Under a robotic mower a disc with three swinging blades turns at 2,800 rpm. The guard surrounds it and moves with the cutting head. Sizes are in mm from the disc's axis and from the head's flat underside, z 0.

- Head: a 22.2 hole, free to a depth of 1.7, for centring. Four M4 screws at (±14,±14) pass up through the guard into the motor.
- A rubber bellows' flange lies between head and guard. Its bead, radius 27.4 to 29, is 1.75 thick and must be squeezed to 1.4.
- Turning parts: a 16 hub neck through the middle; bosses up to z −7 within radius 68; blade tips at radius 90, z −18; screw heads down to z −20.1, and to −21.1 on the axis.
- The chassis comes as near as radius 113. At the lowest cut the ground is at z −38.
- The mower may push the rim against a stump with 120 N.
- Grass must still reach the blades. Wet, outdoors, 4,000 a year.

The guard must keep shoes and stumps off the blade tips, yet let grass in from below. I make it a shallow bell, open underneath, moulded in PP-GF30, which stands wet grass and knocks.

Its outer radius is 102 mm, which leaves 9.5 mm between the blade tips and the lip, and 11 mm to the chassis. The lip ends at z −21, 3 mm below the blades and just below their screw heads, so a flat obstacle meets the guard before the blades. At the lowest cut it still clears the ground by 17 mm.

The middle is 4.1 mm thick and bears on the head inside radius 27. Outside that the top steps down by 1.4 mm, which squeezes the bellows' bead by a fifth however tight the screws are. A low spigot centres the guard.

The 18 mm hole leaves 1 mm round the hub neck, so little grass gets through. The roof is 2.7 mm thick and slopes down to the rim; twelve low ribs lie on it.

CAD program (build123d, mm):

```python
"""Blade guard."""

import math
from build123d import *

SIDES = (1, -1)
THIN = 2.5  # small mouldings
DRAFT = 1.5
SQUEEZED = 1.4
CUT_WIDE = 180
BLADE_DROP = 18
MOTOR_HOLES = [(side * 14, end * 14) for side in SIDES for end in SIDES]
GUARD_R, GUARD_TOP = CUT_WIDE / 2 + 12, -SQUEEZED


def polar(radius, angle, x=0, y=0):
    return (x + radius * math.cos(math.radians(angle)), y + radius * math.sin(math.radians(angle)))


def lean(height, draft=DRAFT):
    return abs(height) * math.tan(math.radians(draft))


def rounded(width, length, radius):
    """A rectangle with round corners, about the origin."""
    if not radius:
        return Wire.make_rect(width, length)
    centres = [(sx * (width / 2 - radius), sy * (length / 2 - radius)) for sx, sy in ((1, 1), (-1, 1), (-1, -1), (1, -1))]
    arcs = [[polar(radius, 90 * k + a, *c) for a in (0, 45, 90)] for k, c in enumerate(centres)]
    return Wire([e for a, b in zip(arcs, arcs[1:] + arcs[:1]) for e in (Edge.make_three_point_arc(*a), Edge.make_line(a[2], b[0]))])


def stack(width, length, radius, levels, at=(0, 0), plane=Plane.XY):
    """A rounded block through levels of (z, how much smaller all round)."""
    rims = [plane.location * Pos(*at, z) * rounded(width - 2 * less, length - 2 * less, radius and max(radius - less, 0.4)) for z, less in levels]
    return Solid.make_loft(rims, ruled=True)


def slab(width, length, radius, z0, z1, draft=DRAFT, at=(0, 0), plane=Plane.XY):
    """A rounded block of the given size at z0 that narrows toward z1; a negative draft widens it."""
    return stack(width, length, radius, [(z0, 0), (z1, math.copysign(lean(z1 - z0, abs(draft)), draft))], at, plane)


def peg(d, z0, z1, draft=0.0, at=(0, 0), plane=Plane.XY):
    """A round post or hole, d across at z0, that narrows toward z1; a negative draft widens it."""
    end = d / 2 - math.copysign(lean(z1 - z0, abs(draft)), draft)
    foot = Plane(plane.from_local_coords((*at, z0)), x_dir=plane.x_dir, z_dir=plane.z_dir * math.copysign(1, z1 - z0))
    return Solid.make_cone(d / 2, end, abs(z1 - z0), foot) if draft else Solid.make_cylinder(d / 2, abs(z1 - z0), foot)


def polygon(outline, place):
    """The face inside an outline of (u, v), or (u, v, radius) at a round corner; place says where u and v lie."""
    face = Face(Wire.make_polygon([place(*point[:2]) for point in outline]))
    for u, v, radius in (point for point in outline if len(point) == 3):
        face = face.fillet_2d(radius, face.vertices().sort_by_distance(place(u, v))[:1])
    return face


def turned(outline):
    """The solid of revolution about z of an outline of (radius, z)."""
    return Solid.revolve(polygon(outline, lambda r, z: (r, 0, z)), 360, Axis.Z)


def cut(*tools):
    add(list(tools), mode=Mode.SUBTRACT)


top, lip = GUARD_TOP, -BLADE_DROP - 3
with BuildPart() as guard:
    add(turned([(9, 0), (27, 0), (27, top), (80, top), (GUARD_R - 4, top - 5), (GUARD_R - 0.6, top - 9), (GUARD_R, lip), (GUARD_R - THIN, lip), (GUARD_R - THIN - 0.6, top - 10), (GUARD_R - 5.4, top - 7.3), (79.6, top - 2.7), (9, top - 2.7)]))
    add(peg(22, 0, 1.5, 2) - peg(18, 0, 1.5))  # centres it in the head
    add([Rot(0, 0, 30 * k + 15) * slab(21, 2, 0, top - 0.5, top + 0.8, 1, (69, 0)) for k in range(12)])
    cut(*[peg(4.5, -6, 1, at=at) for at in MOTOR_HOLES])

result = guard.part
```
